This cover closes the right side of a tracked carrier's oil-filled gearbox and holds its shafts' ends, 200 a year, outdoors in mud. The datum is the axle centre in the case's joint plane, whose rim reaches 309 mm back, 166 forward and down, and 495 up; at (forward, up) it locates an axle sleeve of 100 mm at (0, 0) and a brake housing of 120 at (−48.7, 149.8), both with flanges seated 49 mm outward, a 52 mm bearing at (−114.7, 264.1) and an 80 mm input housing at (−79.6, 378.9), seated 20 mm outward, a 22 mm pin at (−27.8, 337.9), and 16 mm rails ending 11 mm outward at (−181.2, 387.8), (−142.4, 459.2) and (−191.7, 439.7). A 22 mm clutch shaft runs forward at 324 up, 81 mm outward, below levers sweeping from 100.5 mm; a 249 mm axle gear reaches 31 mm past the joint, with 7.9 kN tooth force.

Eight seats at several depths, oil inside and 200 pieces a year point to a grey iron sand casting. A welded cover would need as much boring and more sealing.

The cover is a 10 mm plate with a hollow bulge over the axle gear and steering shaft. The bulge's floor lies 35 mm outward, 4 mm beyond the gear's face, and its wall stands about 10 mm off the gear's teeth. Thick pads on the bulge carry the sleeve and brake housing; a third pad bridges them. Bosses with draft carry the other seats.

A post 30 mm long bears the clutch shaft. It ends 98 mm outward, 2.5 mm below the sweeping levers. Its foot stands so near the 22 mm pin's boss that a slot between them would be 13 mm deep but only 0.9 to 1.6 mm wide, too thin for moulding sand. A web fills this slot up to the boss's full cast height, so that boss and post are cast in one.

The joint face is milled first, and all bores are cut from it. Two 10 mm dowels line them up with the case. Sixteen M8 bolts close the rim, with spot faces so that the heads bear on cut metal.

The part in build123d (millimetres):

```python
"""Side cover. Origin on the axle, 73 mm inward of the joint plane; x forward, y up, z outward."""

from functools import cache
from math import acos, asin, atan2, cos, degrees, dist, pi, radians, sin, tan
from build123d import *

def polar(radius, angle, centre=(0, 0)):
    return centre[0] + radius * cos(radians(angle)), centre[1] + radius * sin(radians(angle))


def circle_of(diameter, count, first=0, centre=(0, 0)):
    return [polar(diameter / 2, first + 360 / count * k, centre) for k in range(count)]


CLEAR = {6: 6.6, 8: 9, 10: 11, 12: 13.5}
DRAFT, BLEND = 1.2, 2.5
STOCK = 3  # machining allowance on castings
SPOT, SPOT_DEEP = {8: 19.5, 10: 24}, 1.5  # spot faces under the bolts' heads on castings, wide enough for the socket
MODULE = 3
FIRST = (21, 59)
REVERSE = (20, 52)
REVERSE_IDLER = 24
CENTRAL = (18, 70)
FINAL = (24, 81)
STEER_WAY, COUNTER_WAY, INPUT_WAY = 108, 120, 73
STEER = polar(MODULE * sum(FINAL) / 2, STEER_WAY)
COUNTER = polar(MODULE * sum(CENTRAL) / 2, COUNTER_WAY, STEER)
CENTRES = MODULE * sum(FIRST) / 2
INPUT = polar(CENTRES, INPUT_WAY, COUNTER)
TO_IDLER, FROM_COUNTER = (MODULE * (teeth + REVERSE_IDLER) / 2 for teeth in REVERSE)
IDLER_WAY = INPUT_WAY + 180 + degrees(acos((TO_IDLER**2 + CENTRES**2 - FROM_COUNTER**2) / (2 * TO_IDLER * CENTRES)))
REVERSE_AT = polar(TO_IDLER, IDLER_WAY, INPUT)
PIN_SEAT = 22.04
SPLIT, WALL, COVER_THICK, BOSS_Z, BULGE_Z, PAD_Z = 73, 8, 10, 93, 108, 122
TOP_Z = 495
CASE_OUTSIDE = [(150, -150, 148), (150, 70, 120), (92, 180, 30), (92, 240, 20), (48, 300, 40), (34, 426, 40), (-80, 500, 30), (-208, 500, 6),
    (-315, 271, 6), (-240, 236, 40), (-182, 120, 150), (-152, -150, 140)]
BULGE_R = (143, 80)
CASE_SEAT = SPLIT + COVER_THICK - SPOT_DEEP
INNER_BOLTS = [(-262, 264), (-222, 230), (-178, 140), (-160, 40), (-142, -60), (-257, 350), (-196, 478), (-80, 481), (17, 417), (33, 335), (62, 262)]
OUTER_BOLTS = [(128, 118), (154, 14), (109, -109), (0, -154), (-95, -135)]
DOWELS, DOWEL_SLIP = [(-201, 186), (143, -58)], 10.06
CAP_PCD, INPUT_PCD, BRAKE_PCD, SLEEVE_PCD = 72, 106, 136, 126
CAP_ANGLE, INPUT_ANGLE, BRAKE_ANGLE, SLEEVE_ANGLE = 75, 10, 63, 0
INPUT_HOLE = 80
BRAKE_HOLE = 120
INPUT_D = 124
PIN_SPOT = 34
OIL_LEVEL = (-178, 200)
RAIL_REACH = 102
RAIL_WAYS = (175, 128)
RAIL_END = SPLIT + 11
RAILS = [polar(RAIL_REACH, way, INPUT) for way in RAIL_WAYS]
RAIL_FLOOR, RAIL_HALF = RAIL_END + 0.6, (RAIL_WAYS[0] - RAIL_WAYS[1]) / 2
INTERLOCK_ARM = 34
INTERLOCK_AT = polar(RAIL_REACH * cos(radians(RAIL_HALF)) + INTERLOCK_ARM, RAIL_WAYS[1] + RAIL_HALF, INPUT)
RAIL_SEATS = [*RAILS, INTERLOCK_AT]
YOKE_ARM = 55
ARM_SEAT = 22
RELEASE_X = 154
POST_Y = 7
POST_HALF = 15


def path(points):
    """The lines and arcs round a closed outline, as (start, middle of the arc or None, end)."""
    points = [p for p, q in zip(points, points[1:] + points[:1]) if dist(p[:2], q[:2]) > 1e-6]
    corners = []
    for a, b, c in zip(points[-1:] + points[:-1], points, points[1:] + points[:1]):
        here, size = Vector(b[:2]), b[2] if len(b) > 2 else 0
        back, on = (Vector(a[:2]) - here).normalized(), (Vector(c[:2]) - here).normalized()
        half = radians(back.get_angle(on)) / 2
        leg = size / tan(half) if size > 0 else -size
        middle = here + (back + on).normalized() * (size / sin(half) - size) if size > 0 else None
        corners.append((here + back * leg, middle, here + on * leg))
    steps = [step for corner, after in zip(corners, corners[1:] + corners[:1]) for step in (corner, (corner[2], None, after[0]))]
    return [step for step in steps if (step[2] - step[0]).length > 1e-6]


def outline(points, plane=Plane.XY):
    with BuildSketch(plane) as sketch:
        with BuildLine():
            for start, middle, end in path(points):
                Line(start, end) if middle is None else ThreePointArc(start, middle, end)
        make_face()
    face = sketch.sketch.face()
    return face if face.normal_at().dot(plane.z_dir) > 0 else -face


def drill(plane, points, diameter, depth, mode=Mode.SUBTRACT):
    """Holes down from a plane."""
    with Locations(plane):
        with Locations(*points):
            Cylinder(diameter / 2, depth, align=(Align.CENTER, Align.CENTER, Align.MAX), mode=mode)


def spot_face(points, size, seat):
    """Flat seats for bolts' heads at the level seat, cut through the cast skin and any fillet beside them."""
    drill(level(seat + SPOT_DEEP + BLEND), points, SPOT[size], SPOT_DEEP + BLEND)


def boss(centre, radius, z0, z1):
    """A drafted boss from z0 to z1, either way."""
    with Locations(Plane((*centre, z0), z_dir=(0, 0, z1 - z0))):
        Cone(radius, radius - abs(z1 - z0) * tan(radians(2)), abs(z1 - z0), align=(Align.CENTER, Align.CENTER, Align.MIN))


def blend(part, radius=BLEND, z=None):
    """Rounds the sharp inside corners of a casting, or those at one level."""
    sides = {}
    for face in part.faces():
        for edge in face.edges():
            sides.setdefault(edge, []).append(face)
    corners = []
    for edge, faces in sides.items():
        if len(faces) == 2 and (z is None or all(abs((edge @ u).Z - z) < 0.01 for u in (0, 0.5, 1))):
            a, b = (face.normal_at(edge @ 0.5) for face in faces)
            corners += [edge] * (a.get_angle(b) > 25 and part.is_inside(edge @ 0.5 + (a - b).normalized() * 0.2))
    fillet(corners, radius)


def level(z, up=1):
    return Plane((0, 0, z), x_dir=(1, 0, 0), z_dir=(0, 0, up))


def rectangle(x0, x1, y0, y1, radius=0):
    return [(x0, y0, radius), (x1, y0, radius), (x1, y1, radius), (x0, y1, radius)]


def hull(circles):
    """Corners, with their radii, of a band round circles (x, y, r) that are listed anticlockwise."""
    ways = [atan2(b[1] - a[1], b[0] - a[0]) - asin((b[2] - a[2]) / dist(a[:2], b[:2])) for a, b in zip(circles, circles[1:] + circles[:1])]
    corners = []
    for (x, y, r), come, go in zip(circles, ways[-1:] + ways[:-1], ways):
        bend = (go - come) % (2 * pi)
        count = 1 + int(bend / 2)
        corners += [(*polar(r / cos(bend / count / 2), degrees(come + bend * (k + 0.5) / count) - 90, (x, y)), r) for k in range(count)]
    return corners


FRONT_PLANE = Plane((95, 0, 0), x_dir=(0, 1, 0), z_dir=(1, 0, 0))  # x up, y across
PAD_BRIDGE = polar(81, STEER_WAY)
CAP_HOLES = {shaft: circle_of(CAP_PCD, 4, CAP_ANGLE, shaft) for shaft in (INPUT, COUNTER)}
INPUT_HOLES = circle_of(INPUT_PCD, 4, INPUT_ANGLE, INPUT)
BRAKE_HOLES = circle_of(BRAKE_PCD, 4, BRAKE_ANGLE, STEER)
SLEEVE_HOLES = circle_of(SLEEVE_PCD, 6, SLEEVE_ANGLE)


def bulge(wall=0):
    return hull([(0, 0, BULGE_R[0] - wall), (*STEER, BULGE_R[1] - wall)])


def side_features(casting, way, outer):
    """What both sides of the case carry: the final drive's bulge, its pads, and bosses for bearings and rails."""
    extrude(outline(bulge(), level(way * (outer - 1))), way * (BULGE_Z + WALL - outer + 1), taper=2)
    fillet(casting.edges().group_by(Axis.Z)[-(way > 0)], 2)
    blend(casting.part, z=way * outer)
    for centre, radius in (((0, 0), 80), (STEER, 76), (PAD_BRIDGE, 34)):
        boss(centre, radius, way * (BULGE_Z + 2), way * (PAD_Z + STOCK))
    for centre, radius in ((COUNTER, 48), (INPUT, INPUT_D / 2 + 2 if way > 0 else 48)):
        boss(centre, radius, way * (outer - 1), way * (BOSS_Z + STOCK))
    for centre in RAIL_SEATS:
        boss(centre, 17, way * (outer - 1), way * (RAIL_END + 6))
    extrude(outline(bulge(WALL), level(way * (SPLIT - STOCK))), way * (BULGE_Z - SPLIT + STOCK), taper=DRAFT, mode=Mode.SUBTRACT)
    blend(casting.part, z=way * BULGE_Z)


def face_pads(way):
    for centres, radius, z in (([(0, 0), STEER], 84, PAD_Z), ([PAD_BRIDGE], 36, PAD_Z), ([COUNTER], 50, BOSS_Z), ([INPUT], INPUT_D / 2 + 4 if way > 0 else 50, BOSS_Z),
        ([REVERSE_AT], PIN_SPOT / 2, BOSS_Z) if way > 0 else ([OIL_LEVEL], 19, BOSS_Z)):
        drill(level(way * z, -way), [(x, y * -way) for x, y in centres], 2 * radius, STOCK + 1)


@cache
def side_cover_casting():
    under, top = SPLIT - STOCK, SPLIT + COVER_THICK
    edge = [*CASE_OUTSIDE[:6], (-71.5, TOP_Z - 0.5, 30), (-204.5, TOP_Z - 0.5, 6), (-309.5, 269, 6), *CASE_OUTSIDE[9:]]
    post = INPUT[1] - YOKE_ARM
    with BuildPart() as casting:
        extrude(outline(edge, level(under)), top - under, taper=2)
        for centre in OUTER_BOLTS + DOWELS[1:]:
            boss(centre, 11.5, under, top)
        side_features(casting, 1, top)
        boss(REVERSE_AT, 19, top - 1, BOSS_Z + STOCK)
        extrude(outline(rectangle(POST_Y - POST_HALF, POST_Y + POST_HALF, post - 20, post + 20, 6), level(top - 1)), RELEASE_X + 18 - top,
            taper=DRAFT)  # bears the clutch shaft
        extrude(outline(rectangle(REVERSE_AT[0], POST_Y, post - 2, post + 19), level(top - 1)), BOSS_Z + STOCK - top + 1,
            taper=DRAFT)  # joins the pin's boss to the post, where a slot would be too thin for moulding sand
    return casting.part


with BuildPart() as cover:
    add(side_cover_casting())
    split(bisect_by=level(SPLIT))
    face_pads(1)
    for centres, diameter in (([COUNTER], 52), ([INPUT], INPUT_HOLE), ([STEER], BRAKE_HOLE), ([(0, 0)], 100), ([REVERSE_AT], round(PIN_SEAT)),
        (CAP_HOLES[COUNTER] + INPUT_HOLES + BRAKE_HOLES, 8), (SLEEVE_HOLES, 12), (INNER_BOLTS + OUTER_BOLTS, CLEAR[8]), (DOWELS, DOWEL_SLIP)):
        drill(level(PAD_Z), centres, diameter, PAD_Z)
    spot_face(INNER_BOLTS + OUTER_BOLTS, 8, CASE_SEAT)
    for diameter, end in ((16, RAIL_END), (15.5, RAIL_FLOOR)):
        drill(level(end), RAIL_SEATS, diameter, end)
    drill(FRONT_PLANE.offset(POST_Y - 75), [(INPUT[1] - YOKE_ARM, RELEASE_X)], ARM_SEAT, 40)

result = cover.part
```
